Behind the right shoulder of a toy spider's head there's an opening, through which a child can clean lint from a 2.4 mm hole in the gearbox. I need the cover for it: pulled off and pressed back by hand, and flush with the head's skin.

Datum: middle of the wheel axle, x to the tail, y right, z up, mm. Seen from above, the opening has corners at (-1.6, 12), (7, 7.2) and (12.5, 11.5) and runs out through the flank. Its lower edge is at z 9.2. Corners are rounded by 1.5, the lower front one by 3.5. The head is 1.2 thick.

Under it lies a deck, top at z 4.7. A 3.8 boss on the deck at (6.6, 13), top z 7.8, has a 3.1 deep hole for a 1.4 peg, which it grips with three flats round a 1.3 circle.

A fingertip may press on the cover with 10 N. We need 60,000 a year.

To sit flush, the cover is simply a piece of the head's own skin, 1.2 mm thick, cut 0.25 mm smaller all round than its opening. It is moulded in ABS like any visible shell.

One post, 2.2 mm across, comes down from the skin to z 7.8 and ends in a 1.4 mm peg, 2.8 mm long. One peg is enough to hold a piece this light. But the cover is flush, and the 0.25 mm gap round it is too narrow for a fingernail, which is some 0.4 mm thick. Its upper edge, between the corners at (-1.6, 12) and (7, 7.2), therefore has a nail notch, 7 mm wide and 1 mm deep. With the gap, that gives a child's nail 1.3 mm, open from above. In the lower edge, a notch would lie some 4 mm behind the spider's third leg, where no fingertip fits. The nail pushes the cover's top outward, so that it tips over its lower edge and draws the peg. The nail has the longer arm: it pushes some 7 mm above that edge, and the peg stands only about 4 mm inside it. The edges of the opening keep the cover from turning.

A single peg off to one side would let the cover tilt when pressed. Two more posts, at (1, 13.8) and (7.8, 9.9), therefore stand on the deck at z 4.7, as near the upper edge as the nail notch and the boss let them. All three posts thicken upward, so they draw from the mould along one line. Round ones would be about 2.4 mm thick where they meet the skin, twice its 1.2 mm, and would leave sink marks outside. The two that stand on the deck are therefore each a cross of two ribs, 2.2 mm across, 0.6 mm thick at the lower end and at most 0.8 mm at the skin. A fingertip right over one of them puts all 10 N on its 2.2 mm², or 4.5 MPa, which ABS bears easily.

The peg's post can't be such a cross, as a round peg would stand out between the ribs and lock in the mould. It is a star of three ribs, no thicker than those and within the same 2.2 mm. They run on down as the peg, 0.6 mm thick at its tip, with their rounded ends on its 1.4 mm circle and one rib to each flat of the hole, the first toward the tail. A round peg would touch each flat over only 0.5 mm, so the ribs lose none of its grip. Under a fingertip right over the peg, the star rests on the boss with only 0.5 mm², outside the 1.7 mm mouth of the hole. That makes 20 MPa, about half of what ABS yields at.

The model, in CadQuery:

```python
"""Right panel."""

import math
import cadquery as cq

WALL = 1.2
PLATE = 1.1
DRAFT = 0.7
PEG_D = 1.4
PEG_L = 2.8
POST_D = 2.2
POST_RIB = 0.6  # thin behind the smooth skin, against sink
RIB_DRAFT = 0.5
LEAD_IN = 0.3
RIM_Z = -1.5
HEAD_ROWS = {  # height: half outline, from the face round to the waist; each temple has a hollow between its eyes
    RIM_Z: [(-21.8, 0), (-21, 6), (-19, 11.5), (-16.3, 16), (-11.3, 19.5), (-4, 19.7), (3, 19.7), (11, 19.5), (15.2, 15.8), (16.8, 8), (17, 0)],
    4.8: [(-21.6, 0), (-20.8, 6), (-18.4, 11.2), (-15.5, 15.5), (-11, 19.2), (-4, 19.4), (3, 19.4), (10.9, 19.3), (14.9, 15.5), (16.1, 8), (16.2, 0)],
    8: [(-21.5, 0), (-20.7, 5.9), (-17.7, 10.7), (-13.5, 13.2), (-9.5, 16.5), (-4, 17.6), (3, 18), (9.5, 17.8), (13.8, 14.2), (15.2, 7.5), (15.3, 0)],
    10.5: [(-21.4, 0), (-20.6, 5.8), (-17.3, 10.5), (-12.8, 11.9), (-8.5, 12.5), (-3.5, 14.2), (3, 16.8), (8.8, 16.3), (12.8, 12.8), (14.5, 7), (14.7, 0)],
    14.5: [(-21.2, 0), (-20.3, 5.7), (-17, 10.2), (-12.4, 11.9), (-8, 12.1), (-3, 12.3), (2.4, 13.2), (7.2, 12.6), (10.9, 9.7), (13, 5.3), (13.4, 0)],
    17.5: [(-19.8, 0), (-18.9, 5.2), (-16, 9.3), (-11.8, 9.6), (-7.5, 8.4), (-2.5, 10.4), (1.8, 10.4), (5.2, 9.6), (7.8, 7.6), (9.6, 4), (10, 0)],
    20.2: [(-17.7, 0), (-17, 4), (-14.4, 7), (-11, 7.1), (-7.2, 6.3), (-3.2, 7.3), (0, 7.3), (2.4, 6.6), (4, 5), (4.8, 2.6), (5, 0)],
    21.4: [(-13, 0), (-12.5, 2), (-11.2, 3.3), (-9.4, 3.8), (-7.2, 3.9), (-4.8, 3.9), (-2.8, 3.8), (-1.2, 3.4), (-0.2, 2.6), (0.4, 1.4), (0.6, 0)],
    21.6: [(-9, 0), (-8.8, 0.7), (-8.3, 1.1), (-7.6, 1.3), (-6.7, 1.4), (-5.7, 1.4), (-4.8, 1.3), (-4.1, 1.2), (-3.6, 0.9), (-3.2, 0.5), (-3, 0)],
}
PANEL = [(7, 7.2), (-1.6, 12), (-1.6, 21), (18, 21), (12.5, 11.5)]  # the shoulder panel from above
PANEL_Z, PANEL_R, PANEL_CORNER, PANEL_GAP = 9.2, 1.5, 3.5, 0.25
PANEL_POST = (6.6, 13)
PANEL_FEET = [(1, 13.8), (7.8, 9.9)]  # clear of the nail notch and of the deck's boss
NAIL_NOTCH = (7, 1.2)  # width, and depth from the opening's outline
WORKS = 3.6  # the deck's underside lies this far above the axle
DECK_BOSS_Z = WORKS + PLATE + PEG_L + LEAD_IN
SLOPE = math.tan(math.radians(DRAFT))


def peg(at):
    """A press peg with a chamfered tip."""
    return cq.Workplane(origin=at).circle(PEG_D / 2).extrude(-PEG_L).faces("<Z").edges().chamfer(LEAD_IN)


def whole(half):
    """An outline from its half, which starts on the centre line."""
    return [*half, *((x, -y) for x, y in reversed(half) if y)]


def loop(points):
    return cq.Wire.assembleEdges([cq.Edge.makeSpline(points, periodic=True, parameters=list(range(len(points) + 1)))])


def blend(values, t):
    """The value at t (0 to 1) on a smooth curve through evenly spaced values that never overshoots them."""
    k = min(int(t * (len(values) - 1)), len(values) - 2)
    u, rises = t * (len(values) - 1) - k, [b - a for a, b in zip(values, values[1:])]
    slopes = [rises[0], *(2 * p * q / (p + q) if p * q > 0 else 0 for p, q in zip(rises, rises[1:])), rises[-1]]
    return values[k] + rises[k] * u * u * (3 - 2 * u) + slopes[k] * u * (1 - u) ** 2 - slopes[k + 1] * u * u * (1 - u)


def head_ring(t):
    rows = list(HEAD_ROWS.values())
    half = [(blend([row[i][0] for row in rows], t), blend([row[i][1] for row in rows], t)) for i in range(len(rows[0]))]
    return [cq.Vector(x, y, blend(list(HEAD_ROWS), t)) for x, y in whole(half[::-1])]


def head_body(depth=0):
    """The head's outer form, or the form that lies so deep under it and runs on below the rim."""
    rings = []
    for t in ((k / 24) ** 1.5 for k in range(25)):
        ring, below, above = head_ring(t), head_ring(max(t - 0.02, 0)), head_ring(min(t + 0.02, 1))
        normals = [(ring[(i + 1) % len(ring)] - ring[i - 1]).cross(above[i] - below[i]).normalized() for i in range(len(ring))]
        points = [p - n * depth for p, n in zip(ring, normals)]
        rings.append(points if 0 < t < 1 else [cq.Vector(p.x, p.y, ring[0].z - depth * (1 if t else 0.1)) for p in points])
    return cq.Workplane(obj=cq.Solid.makeLoft([loop(points) for points in rings]))


def panel_prism(inset):
    """The shoulder panel's outline seen from above, with draft, and its lower front corner rounded."""
    outlines = []
    for z in (0, 20):
        outline = (
            cq.Workplane(origin=(0, 0, PANEL_Z + inset + z))
            .polyline(PANEL)
            .close()
            .offset2D(z * SLOPE - inset, "intersection")
            .val()
        )
        outlines.append(outline.fillet2D(PANEL_R + z * SLOPE - inset, outline.Vertices()))
    rounded = (
        cq.Workplane(origin=(PANEL[1][0] + inset - 0.1, -30, PANEL_Z + inset - 0.1))
        .box(40, 60, 40, centered=False)
        .edges("|Y")
        .fillet(PANEL_CORNER - inset)
    )
    return cq.Workplane(obj=cq.Solid.makeLoft(outlines, True)).intersect(rounded)


mid_skin = head_body(WALL / 2)


def under_skin(at):
    """A post that hangs from the head's skin down to this point."""
    cone = cq.Solid.makeCone(POST_D / 2, POST_D / 2 + 25 * SLOPE, 25, cq.Vector(*at))
    return cq.Workplane(obj=cone).intersect(mid_skin)


def ribbed(body, at, arms):
    """What a star of thin arms leaves of a round post. The first arm points to the tail; all thicken upward from the post's lower end."""
    sections = []
    for z in (-1, 25):
        half = POST_RIB / 2 + z * math.tan(math.radians(RIB_DRAFT))
        corners = [(POST_D, -half), (POST_D, half), (half / math.tan(math.pi / arms), half)]
        points = []
        for k in range(arms):
            c, s = math.cos(2 * math.pi * k / arms), math.sin(2 * math.pi * k / arms)
            points += [cq.Vector(at[0] + x * c - y * s, at[1] + x * s + y * c, at[2] + z) for x, y in corners]
        sections.append(cq.Wire.makePolygon(points, close=True))
    return body.intersect(cq.Workplane(obj=cq.Solid.makeLoft(sections, True)))


panel = head_body().cut(head_body(WALL)).intersect(panel_prism(PANEL_GAP))

# a notch in the upper edge, by which a fingernail tips the panel out
corner, front = (cq.Vector(*p) for p in PANEL[:2])
notch = cq.Workplane(cq.Plane((front + corner) * 0.5, corner - front, cq.Vector(0, 0, 1)))
panel = panel.cut(notch.box(NAIL_NOTCH[0], 2 * NAIL_NOTCH[1], 50))

# a post that pegs into the deck, and two feet that take a finger's push
at = (*PANEL_POST, DECK_BOSS_Z)
panel = panel.union(ribbed(under_skin(at).union(peg(at)), (*PANEL_POST, DECK_BOSS_Z - PEG_L), 3))  # an arm to each flat of the deck's hole
for x, y in PANEL_FEET:
    foot = (x, y, WORKS + PLATE)
    panel = panel.union(ribbed(under_skin(foot), foot, 4))

result = panel
```
